A server's slide rail hangs on headed studs of the chassis: the heads pass through round holes in the rail's 1 mm web, and the rail then shifts 9 mm so that the necks sit in slots. Something must keep the foremost stud seated, by itself, until a technician frees it with a fingernail.

Take the seated stud as datum. Its head is 6.5 mm across and stands 1.5 mm out of the web's inner face. It enters 9 mm further back. The web is flat and free from 24 mm ahead to 72 mm behind, and at least 21 mm wide outside. Inside the slide there are 2.9 mm of depth under the web; the rail is hung on the studs, and freed from them, while it is out of the slide. The chassis lies against the web's other face, so nothing may stand out there.

It works rarely, and a push on the server loads it with up to 125 N. Dry room, 100,000 a year.

The stud itself can work the catch if it is a flat spring along the inside of the web. I press it from 0.8 mm hard 301 stainless strip, 12 mm wide. Two 3 mm rivets hold it, 44 and 53 mm behind the seated stud, with countersunk heads flush on the chassis side.

The entering head pushes the leaf 1.5 mm off the web. From the rivet's edge to the head's near edge there are 29.5 mm, so the stress is 1.5 x 190,000 x 0.8 x 1.5 / 29.5² = 390 MPa, which hard 301 bears easily. After the 9 mm shift the head finds a 7 mm eye and the leaf snaps flat round it. The eye's edge then blocks the way back; 125 N on 6.5 x 0.8 mm is 24 MPa.

The tip bends 1.5 mm away from the web over its last 5 mm, to let a fingernail under. It reaches 2.3 mm deep, within the 2.9 mm.

The part in CadQuery (millimetres):

```python
"""Stud catch.

x runs to the front and z to the chassis. The seated stud stands at x = -43, y = 0,
and the inner face of the rail's web lies at z = 8.5.
"""

import math

import cadquery as cq

RAIL_T = 1
LEAF_T = 0.8
LEAF_R = 3.2
THICKNESS = 9.5
INNER_Z = THICKNESS - RAIL_T
RIVET_HOLE = 3.1
KEYHOLES = (-52, -218, -339)
KEY_D = 7
KEY_L = 9
KEY_RIVETS, KEY_CATCH_W = (-87, -96), 12

# The foremost chassis stud lifts it, and its eye snaps over the seated head; a nail under its tip frees the rail
z, eye = INNER_Z - LEAF_T / 2, KEYHOLES[0] + KEY_L
start, bend = KEY_RIVETS[1] - 6, eye + KEY_D
tip_x, tip_z = bend + 5, z - 1.5
angle = math.atan2(z - tip_z, tip_x - bend)
miter = LEAF_T / 2 * math.tan(angle / 2)
dx, dz = LEAF_T / 2 * math.sin(angle), LEAF_T / 2 * math.cos(angle)

catch = (
    cq.Workplane("XZ")
    .polyline([
        (start, INNER_Z - LEAF_T),
        (bend - miter, INNER_Z - LEAF_T),
        (tip_x - dx, tip_z - dz),
        (tip_x + dx, tip_z + dz),
        (bend + miter, INNER_Z),
        (start, INNER_Z),
    ])
    .close()
    .extrude(KEY_CATCH_W / 2, both=True)
    .edges(cq.selectors.NearestToPointSelector((bend + miter, 0, INNER_Z)))
    .fillet(LEAF_R + LEAF_T)
    .edges(cq.selectors.NearestToPointSelector((bend - miter, 0, INNER_Z - LEAF_T)))
    .fillet(LEAF_R)
)

rivets = (
    cq.Workplane("XY")
    .pushPoints([(x, 0) for x in KEY_RIVETS])
    .circle(RIVET_HOLE / 2)
    .extrude(THICKNESS)
)
stud_eye = cq.Workplane("XY").center(eye, 0).circle(KEY_D / 2).extrude(THICKNESS)

result = catch.cut(rivets).cut(stud_eye)
```
